A short post is wanted on top of a robot's front portal, to carry the beam from which an actuator hangs. The beam tips only when its stay is adjusted.

Zero is the top of the portal's head, a 30 × 30 mm tube that runs crosswise, at its middle. The beam is a pair of 5 mm plates with 20 mm between them, held by a 10 mm shoulder screw 80 mm up and 5 mm forward. The plates reach 22 mm above and below the screw there. They must be guided sideways without rattling.

With the actuator at its peak of 550 N, and the stay at the beam's other end pulling as well, the screw presses 1.3 kN down and 230 N forward.

Rain must not collect in it. We build 20 a year.

The two plates should straddle the post, so its width is given: 20 mm. Fore and aft it can be deeper, where the 230 N acts. Rectangular tube 40 × 20 × 2 in S235 does both jobs and needs only a saw and a drill.

The post is 10 mm deeper than the head, so its front wall overhangs, and only the back and 30 mm of each side carry at the foot: 152 mm², with a section modulus of 780 mm³ at the front. The forward push makes 230 × 80 = 18.4 N m there, and the weight, 8 mm ahead of that section's centroid, another 10.3 N m. Together they give 37 MPa, and the weight's direct pressure adds 9 MPa: 46 MPa, a fifth of the yield strength. The holes bear less: 1.3 kN on two walls of 2 mm by 10 mm is 33 MPa, which is safe without a bush, since the beam only moves when it is adjusted.

The 10.2 mm hole runs through both narrow-spaced walls, 80 mm up. The tube is 113 mm long, so 33 mm stand above the screw, enough for an end plug to go in clear of it and keep rain out. Set 5 mm forward, the post's back is flush with the head's, and both are welded and powder coated together.

The part in FreeCAD (millimetres):

```python
"""Portal post. z = 0 is its foot, on top of the head; x runs fore and aft from the post's own middle, which lies 5 mm forward of the head's."""

"""Rectangular tube along z. Holes are (z, d, way): through both walls."""

import FreeCAD as App
import Part
from FreeCAD import Vector

WALL = 2
TUBE_R = 3
BIG = 40
MID = 30
LUG_GAP = 20
PORTAL_TOP = 725
POST_TOP = 868
BEAM_AT = (-745, 835)
Y, Z = Vector(0, 1, 0), Vector(0, 0, 1)


def rounded_bar(w, h, r, length):
    """A bar up from z = 0, centred on the z axis, with its long edges rounded."""
    bar = Part.makeBox(w, h, length, Vector(-w / 2, -h / 2, 0))
    upright = [e for e in bar.Edges if e.BoundBox.ZLength > length / 2]
    return bar.makeFillet(r, upright)


w = BIG
h = LUG_GAP
length = POST_TOP - PORTAL_TOP - MID
drilled = [(BEAM_AT[1] - PORTAL_TOP - MID, 10.2, Y)]

outside = rounded_bar(w, h, TUBE_R, length)
inside = rounded_bar(w - 2 * WALL, h - 2 * WALL, TUBE_R - WALL, length + 2 * w)
inside.translate(Vector(0, 0, -w))
part = outside.cut(inside)

for z, d, way in drilled:
    part = part.cut(Part.makeCylinder(d / 2, 2 * w, Z * z - way * w, way))

result = part
Part.show(result)
```
